- The cross plate of a steered wheel's fork: it ties two side plates together under the steering stem.
- Datum: steering axis; x along the wheel, y across. Underside 17 mm above the 305 mm tyre.
- Side plates: 280 mm long, inner faces at y = ±71.5.
- Stem on top: flange 100 mm, spigot 40 mm and 6 long, four M8 threads on a 76 mm circle at 45°.
- Two 16 mm guide rods at y = ±58.5 slide 7 mm up and down. They reach at least 30 mm below to 13.5 mm above the underside. Springs of 25 mm outside diameter around them push up with 630 N each.
- Steering stop: a 12 m6 pin at x = 87.
- An 8 mm cable comes down the axis; its clip takes an M5 screw at (40, −14). The cable leaves through a 16 mm hole in the side plate at y = 71.5, centred at x = 68 and 11 mm below the underside.
- Wheel load up to 9 kN, drive torque up to 190 N m. Forty a year.

Half the wheel load enters at each side plate, about 25 mm outside the stem's flange: 4.5 kN × 25.5 mm, carried by a strip only as wide as that flange, 100 × 12.7 mm, gives 43 MPa. Mild steel plate is enough, and it welds well to the sides.

The plate is laser-cut to 240 × 143 mm. It fills the gap between the side plates and ends 20 mm short of theirs at each end, which leaves room for the welds. Above and below, the welds leave out 40 mm beside each guide, from x = −20 to 20: the springs stand only 0.5 mm from the side plates and the guide holes 4.75 mm, so a bead there would tilt the springs or catch the rods. The lower weld at y = 71.5 also leaves out x = 53 to 83: the cable's hole comes within 3 mm of the underside, and a bead would run into it.

Welding pulls the fork, so the accurate holes come afterwards on the mill: the stem's 40 mm pilot, the 16.5 mm rod guides and the reamed 11.98 mm hole that grips the stop pin. At 12.7 mm thickness the rods still pass through the whole plate with the wheel at its lowest. The springs bear on the metal around the guides. Four 9 mm holes take the stem's screws, and an M5 thread holds the clip.

The part in build123d (millimetres):

```python
"""Fork top."""

import math
from build123d import *

P13 = 12.7
CLEAR = {3: 3.4, 4: 4.5, 5: 5.5, 6: 6.6, 8: 9, 10: 11, 12: 13.5, 16: 17.5}
DOWEL_GRIP = 0.02
UP = (0, 0, 1)
FRONT = (-1, 0, 0)
REAR = (1, 0, 0)
NEAR = (0, -1, 0)
FAR = (0, 1, 0)
SIDES = (-1, 1)
ON = (Align.CENTER, Align.CENTER, Align.MIN)
FLIP, HALF_TURN = Rot(180, 0, 0), Rot(0, 0, 180)
ARM_Z = 990
ROOT_REACH = 700
KNUCKLE_PITCH = 130
POSE = (-52, 79, -22, 0, 0)  # the five pivots, from straight
STEER_X, STEER_Y = 533, -370
FORK_L = 280
FORK_TOP_Z = 322
AXLE_L = 92
AXLE_BLOCK, AXLE_PLAY = (90, 90, 25), 0.5  # a sliding block on each end of the axle
FORK_GAP = AXLE_L + 2 * (AXLE_BLOCK[2] + AXLE_PLAY)
ROD_HOLE = 16.5
STEM_PCD = 76
STEM_PILOT = 40
FORK_CLIP_X = 40
STEER_STOP_R = 87
STEER_STOP_D = 12
COVER_Z = 1042
MAST_X = -50
MAST_W = 254
BAR_T = 18.7
BLOCK_H = 45
RAIL_X = MAST_X - BAR_T
CARRIAGE_X = RAIL_X - BLOCK_H  # the carriage plate's back
CARRIAGE_W = 310
DRAG_H = 23
DRAG_R = 75
DRAG_XS = [CARRIAGE_X + DRAG_H / 2 + k * DRAG_R for k in range(3)]  # x of the lift's energy chain: the middles of its moving leg, its bend and its fixed leg
TRAIL_Z = 1245  # the harness's clip on the mast
ROOT_CLIP_X = -474
TUBE_H = 120.65
CLIP_XS = (182, 338)
CLIP_REACH = 14


def at(x, y, z, way=UP):
    """A place whose z points along way: out of the face that a hole or a screw enters."""
    return Plane(origin=(x, y, z), z_dir=way).location


def spots(points, z, way=UP):
    return [at(x, y, z, way) for x, y in points]


def circle_of(pcd, angles, centre=(0, 0)):
    """Points on a bolt circle, at the given angles or so many evenly."""
    angles = [360 * k / angles for k in range(angles)] if isinstance(angles, int) else angles
    return [(centre[0] + pcd / 2 * math.cos(math.radians(a)), centre[1] + pcd / 2 * math.sin(math.radians(a))) for a in angles]


def inside(frame, places):
    """Places of the product, as the piece that stands at frame sees them."""
    return [frame.inverse() * place for place in places]


STEER = Pos(STEER_X, STEER_Y, 0)
ROOT = Pos(0, 0, ARM_Z)
FIRST_PIN = Pos(-ROOT_REACH, 0, ARM_Z) * HALF_TURN
INNER_KNUCKLE = FIRST_PIN * Rot(0, 0, POSE[0])
MIDDLE = INNER_KNUCKLE * Pos(KNUCKLE_PITCH, 0, 0) * Rot(0, 0, POSE[1])
CABLE_CLIPS = [ROOT * Pos(ROOT_CLIP_X, 0, -TUBE_H / 2) * FLIP * Rot(0, 0, 90), *[MIDDLE * Pos(x, 0, -TUBE_H / 2) * FLIP * Rot(0, 0, 90) for x in CLIP_XS],
               Plane(origin=(DRAG_XS[2], MAST_W / 2, TRAIL_Z), x_dir=FRONT, z_dir=FAR).location,
               Plane(origin=(CARRIAGE_X, CARRIAGE_W / 2 - 11, COVER_Z - 60), x_dir=NEAR, z_dir=REAR).location,
               STEER * Pos(FORK_CLIP_X, 0, FORK_TOP_Z) * FLIP * Rot(0, 0, 90)]
STEM_POINTS = circle_of(STEM_PCD, (45, 135, 225, 315))
CLIP_SCREWS = [clip * Pos(CLIP_REACH, 0, 0) for clip in CABLE_CLIPS]


def cut(places, profile):
    tool = Solid.revolve(Face(Wire.make_polygon([(r, 0, z) for r, z in profile])), 360, Axis.Z)
    with Locations(*places):
        add(tool, mode=Mode.SUBTRACT)


def drill(places, d, depth):
    cut(places, [(0, 0.5), (d / 2, 0.5), (d / 2, -depth), (0, -depth)])


with BuildPart() as plate:
    Box(FORK_L - 40, FORK_GAP, P13, align=ON)
    drill(spots([(0, 0)], P13), STEM_PILOT, P13)
    drill(spots(STEM_POINTS, P13), CLEAR[8], P13)
    drill(spots([(STEER_STOP_R, 0)], P13), STEER_STOP_D - DOWEL_GRIP, P13)
    drill(spots([(0, s * (AXLE_L + AXLE_BLOCK[2]) / 2) for s in SIDES], P13), ROD_HOLE, P13)
    drill(inside(STEER * Pos(0, 0, FORK_TOP_Z), CLIP_SCREWS[5:]), 5, P13)

result = plate.part
```
